Please design the centre of a robot's drive wheel, 400 a year. Measure from the spacer that the hub rests on, outward positive.

The axle is 15 mm in diameter with a 5 x 5 x 16 key centred at +10. A 22 mm washer clamps the hub at +20. A rubber tyre, 150 mm outside and 106 mm inside, is cured straight onto the hub from -27 to +13. A fixed bearing housing, 46 mm in diameter, comes out of the gear case and ends at -3; the case's flat face is at -29.

The tyre carries 320 N standing, up to 200 N sideways at the tread, and 17.8 N m at peak. Indoor use.

Most of the tyre sits inboard of the seat, over a fixed housing, so the hub must be a dish: a rim that reaches back round the housing from a web outside it.

I turn it from 6061-T6 bar, with rim, dish and bore in one chucking so that the tyre runs true. The rim is 106 mm outside and 94 inside, which gives the rubber a 6 mm wall to cure on and leaves 24 mm round the housing. The web is 13 mm thick. A 34 mm boss carries the bore on to 20 mm length, where the washer clamps it.

The key decides whether aluminium will do. At peak it presses with 17.8 / 0.0075 = 2,370 N on 2 x 11 mm of straight flank, 108 MPa, well under the alloy's yield of about 275. The keyway is broached.

Six 20 mm holes lighten the web, with 12 mm of metal between neighbours.

The part in build123d (millimetres):

```python
"""Wheel hub. z runs outward from the robot's middle plane; the face that rests on the spacer, the brief's zero, lies at z = 199."""

from build123d import *

TYRE_OUT = 212
TYRE_W = 40
TYRE_IN = TYRE_OUT - TYRE_W
ARM_IN = 139
ARM_WALL = 8
POCKET_Z = ARM_IN + ARM_WALL
BEARING = (15, 35, 11)  # 6202-2RS C3, whose lips shut the gear case toward the wheel
SPACER_L = 5
GEAR_Z = POCKET_Z + 1
GEAR_W = 14
BEARING_ZS = [GEAR_Z + GEAR_W + SPACER_L + k * (BEARING[2] + SPACER_L) for k in (0, 1)]
LIP_Z = BEARING_ZS[1] + BEARING[2]
HUB_Z, HUB_L, HUB_BOSS_D, RIM_D, DISH_D = LIP_Z + SPACER_L, 20, 34, 106, 94
HUB_HOLES, HUB_HOLE_D, HUB_HOLE_R = 6, 20, 32
KEY_DEPTH = {4: (2.5, 1.8), 5: (3, 2.3)}


def turned(*points):
    """A solid of revolution about z from (diameter, z) points."""
    with BuildPart() as part:
        with BuildSketch(Plane.XZ):
            Polygon(*[(d / 2, z) for d, z in points], align=None)
        revolve(axis=Axis.Z)
    return part.part


def keyway(bore, w):
    """The DIN 6885 slot of a hub, along x."""
    with BuildSketch() as slot:
        Rectangle(bore / 2 + KEY_DEPTH[w][1], w, align=(Align.MIN, Align.CENTER))
    return slot.sketch


def hub_blank():
    bore, end = BEARING[0], HUB_Z + HUB_L
    return turned((DISH_D, TYRE_IN), (RIM_D, TYRE_IN), (RIM_D, TYRE_OUT), (HUB_BOSS_D, TYRE_OUT), (HUB_BOSS_D, end - 1), (HUB_BOSS_D - 2, end),
                  (bore + 1, end), (bore, end - 0.5), (bore, HUB_Z + 0.5), (bore + 1, HUB_Z), (DISH_D, HUB_Z))


with BuildPart() as part:
    add(hub_blank())
    with BuildSketch(Plane.XY.offset(HUB_Z)):
        add(keyway(BEARING[0], 5))
        with PolarLocations(HUB_HOLE_R, HUB_HOLES):
            Circle(HUB_HOLE_D / 2)
    extrude(amount=HUB_L, mode=Mode.SUBTRACT)

result = part.part
```
